- Job: one of two legs that carry a fixed front wheel of a hand-pushed lift table, one on each side of the wheel.
- Datum: the wheel's axle centre.
- Above: the underside of a 304 stainless cross bar, 91.5 mm up. The bar is 60 mm wide along the direction of travel, and its centreline is 9 mm ahead of the axle.
- Axle: an M12 bolt that clamps the legs against a hub 58 mm wide.
- Wheel: 125 mm across, so the floor is 62.5 mm down. Keep 20 mm clear of the floor.
- Load: 2.5 kN down on one wheel, shared by its two legs, and 300 N sideways at the floor.
- Surroundings: hosed daily with mild alkaline cleaner.
- Number: 1,600 a year.

The sideways push decides the thickness. 300 N at the floor acts 154 mm below the bar, which makes 46 N·m. If one leg took it all, a section 54 mm wide and 6 mm thick (324 mm3) would see 143 MPa. 304 yields at about 230 MPa, so 6 mm will do; 5 mm would reach 205 MPa. The downward load is slight: 1.25 kN on 12 x 6 mm at the bolt is 17 MPa.

I laser-cut the leg from 304 plate, tumble it and weld it to the bar. At 54 mm wide it leaves 3 mm of bar at each edge for the bead. The leg is centred under the bar, so the 12.5 mm axle hole sits 9 mm behind its centreline. The foot ends 32 mm below the axle, 30.5 mm off the floor, with corners rounded to 14 mm in front and 6 mm behind.

CAD program (FreeCAD, mm):

```python
"""Fork leg: x runs forward from its centreline, 9 mm ahead of the axle; y runs up from the axle's height."""

import FreeCAD as App
import Part
from FreeCAD import Vector

RAIL_Z = 166
PLATE_T = 6
FRONT_BAR_X = 766
FRONT_BAR_T = 12
AXLE_X = 757
LEG_W = 54
WHEEL_D = 125
AXLE_D = 12
AXLE_Z = WHEEL_D / 2

top, bottom = RAIL_Z - FRONT_BAR_T - AXLE_Z, -32

leg = Part.makeBox(LEG_W, top - bottom, PLATE_T, Vector(-LEG_W / 2, bottom, 0))
for x, radius in ((-LEG_W / 2, 6), (LEG_W / 2, 14)):
    middle = Vector(x, bottom, PLATE_T / 2)
    corner = [e for e in leg.Edges if e.CenterOfMass.distanceToPoint(middle) < 1e-4]
    leg = leg.makeFillet(radius, corner)

axle_hole = Part.makeCylinder(
    (AXLE_D + 0.5) / 2, PLATE_T + 2, Vector(AXLE_X - FRONT_BAR_X, 0, -1)
)
result = leg.cut(axle_hole)
Part.show(result)
```
